- Stands out from a camera carrier and holds the upper pivot of a guide link, clear of the lift arm between them.
- Datum: the carrier's side face, outward positive.
- Carrier: aluminium, seat 12 in diameter and 5 deep, then an M8 x 1 thread 10.5 deep.
- Link pivot: shoulder screw with a 6 mm shoulder that starts at 13.0 and an M5 x 9.5 thread. The link's bush runs against a face at 16.4; the link's middle is at 19.8.
- Arm: lies from 1 to 13. As the lift folds, its notch, 15.4 wide, closes on this piece as a stop.
- Worst load, lift driven onto that stop: 240 N from the arm and about 720 N from the link.
- Wet sewer air and grit; replaceable with a spanner.
- 300 a year.

The link pulls nearly 20 mm out from the carrier, so bending decides the post: 720 N x 19.8 mm = 14 N m at the carrier's face. On a 12 mm section that is about 84 MPa, fine for stainless 303, which also turns cleanly and resists the sewer.

I don't leave that moment to the thread. The full 12 mm diameter stands 5 deep in the carrier's seat, and the M8 x 1 stud behind it pulls the shoulder down. A relief at the thread's root lets the shoulder seat.

A 15 mm collar from 0.5 to 8 fills the arm's notch and takes the stop's blow on a broad face. Outside it, two flats 10 across take a spanner.

The outer end has a 6.02 bore, 3.4 deep, so the pivot screw's shoulder is held sideways as well as by its M5 thread. All of it is turned from bar, with only the flats milled.

CAD program (CadQuery, mm):

```python
"""Link post."""

from math import radians, tan
import cadquery as cq

HALF = 44
PLATE_T = 3.42
CARRIER_HALF = 31
POST_D, POST_SUNK, POST_COLLAR, POST_COLLAR_L = 12, 5, 15, 8  # the collars land in the arms' notches as the lift folds
SIDES = (-1, 1)
PITCH = {1.6: 0.35, 2: 0.4, 2.5: 0.45, 3: 0.5, 4: 0.7, 5: 0.8, 6: 1, 8: 1, 12: 1, 33: 0.75}  # M8, M12 and M33 are fine threads
POINT = 1 / tan(radians(70))


def spun(*corners):
    """A turned piece, from corners (diameter, length along the axis)."""
    return cq.Workplane("XZ").polyline([(d / 2, z) for d, z in corners]).close().revolve(360, (0, 0, 0), (0, 1, 0))


def tapped(d, depth):
    """A blind thread, drilled two pitches deeper."""
    core, floor = round(d - PITCH[d], 2), -depth - 2 * PITCH[d]
    return spun((0, 0), (d, 0), (d, -depth), (core, -depth), (core, floor), (0, floor - core / 2 * POINT))


POST_L = HALF + PLATE_T - CARRIER_HALF
POST_STUD, POST_RELIEF = -POST_SUNK - 9, 6.6


def post_blank():  # its full diameter stands in the carrier, on an M8 x 1 stud
    return [(0, POST_STUD), (6.8, POST_STUD), (8, POST_STUD + 0.6), (8, -POST_SUNK - 2), (POST_RELIEF, -POST_SUNK - 2), (POST_RELIEF, -POST_SUNK), (POST_D - 0.43, -POST_SUNK), (POST_D - 0.03, 0.2 - POST_SUNK),
            (POST_D - 0.03, 0.5), (POST_COLLAR, 0.5), (POST_COLLAR, POST_COLLAR_L), (POST_D - 0.03, POST_COLLAR_L), (POST_D - 0.03, POST_L), (0, POST_L)]


flats = (
    cq.Workplane("XY", origin=(0, 0, POST_L - 5))
    .pushPoints([(s * 7, 0) for s in SIDES])
    .box(4, 14, 6.5)
)  # flats for a 10 mm spanner

result = (
    spun(*post_blank())
    .faces(">Z").workplane().hole(6.02, PLATE_T)
    .cut(tapped(5, 10.7).translate((0, 0, POST_L - PLATE_T)))
    .cut(flats)
)
```
